- Half of the foot on which a turbine's hood stands. It must seal against spray, and put the hood back in the same place after each runner change: the hood carries seal lips only 1 mm clear of the shaft.
- Datum: the shaft's axis (x) and the hood's middle (y).
- Deck below, under a 2 mm gasket: opening to x = 450 mm and y = ±220. M12 threads at x = 486 with y = ±51, ±153 and ±255, and at y = ±255 with x = 216, 306 and 396. A 10 mm pin stands at x = 486, y = 0.
- Hood above: a half-round shell of 460 mm outer radius, 8 mm thick; end plates from y = ±220 to ±230; seal rings of 165 mm radius from y = ±220 to ±275.
- People handle the hood by its outer edges.
- Two a hood, 80 a year.

The hood needs a stiff, flat foot round three sides of each half opening. That makes a C-shaped frame, laser-cut from S235 and 20 mm thick once faced. It is symmetrical, so the same piece, turned round, serves the other side of the shaft.

The long leg is 60 mm wide and the two arms 57 mm. The arms end at x = 165, where the seal rings are welded in between. The bolt rows lie about 25 mm outside the shell and the end plates, which leaves room for the welds and a spanner.

Twelve bolts in 14 mm holes, at most 102 mm apart, press the gasket. They have too much play to place the hood, so a 10.2 mm hole takes the deck's 10 mm pin and keeps the lips off the shaft. The hood's other half sits on a like pin 972 mm away, and with holes of 10 mm a small error in their distance would jam the hood. With 0.2 mm of play in each hole, that distance may be out by 0.2 mm. The hood can shift by 0.1 mm, which leaves the lips 0.9 mm clear.

The joint face and the holes are machined on the welded hood, as welding warps the frame. The outer edges, upper and lower, and the two upright corners are broken by 0.5 mm for the hands. The lower edges, which fingers grip from beneath once the hood is off, are broken after facing, as that would leave them sharp.

The part in CadQuery (millimetres):

```python
"""Hood flange."""

import cadquery as cq

SEAL_RING_R = 165
HOOD_W = 460
HOOD_SIDE_T = 10
OPENING_X, OPENING_Y = 450, HOOD_W / 2 - HOOD_SIDE_T
HOOD_FLANGE_X = 510
HOOD_FLANGE_Y = 277
HOOD_FLANGE_T = 20
HOOD_BOLT_X, HOOD_BOLT_Y, HOOD_BOLT_HOLE = 486, 255, 14
DOWEL_D, DOWEL_PLAY = 10, 0.2  # play on the diameter, as the hood's other half sits on a second pin
HOOD_BOLTS = [(HOOD_BOLT_X, HOOD_BOLT_Y * k / 5) for k in range(-5, 6, 2)] + [(HOOD_BOLT_X - 90 * k, s * HOOD_BOLT_Y) for k in (1, 2, 3) for s in (-1, 1)]
EDGE_BREAK = 0.5  # on the cut edges of plates that a hand meets


def hood_joint(thick, dowel_hole, *end):
    """Half of the frame on which the hood stands; end is its outline toward the shaft."""
    edge = [*end, (SEAL_RING_R, HOOD_FLANGE_Y), (HOOD_FLANGE_X, HOOD_FLANGE_Y)]
    return (
        cq.Workplane("XY")
        .polyline([(OPENING_X, OPENING_Y), *edge, *[(x, -y) for x, y in edge[::-1]], (OPENING_X, -OPENING_Y)])
        .close()
        .extrude(thick)
        .faces(">Z")
        .workplane(origin=(0, 0, 0))
        .pushPoints(HOOD_BOLTS)
        .hole(HOOD_BOLT_HOLE)
        .pushPoints([(HOOD_BOLT_X, 0)])
        .hole(dowel_hole)
    )


flange = (
    hood_joint(HOOD_FLANGE_T, DOWEL_D + DOWEL_PLAY, (SEAL_RING_R, OPENING_Y))
    .faces(">X or <Y or >Y")
    .edges("#Z or >X")  # all but the upright edges at the arms' ends, where the seal rings are welded
    .chamfer(EDGE_BREAK)
)

result = flange
```
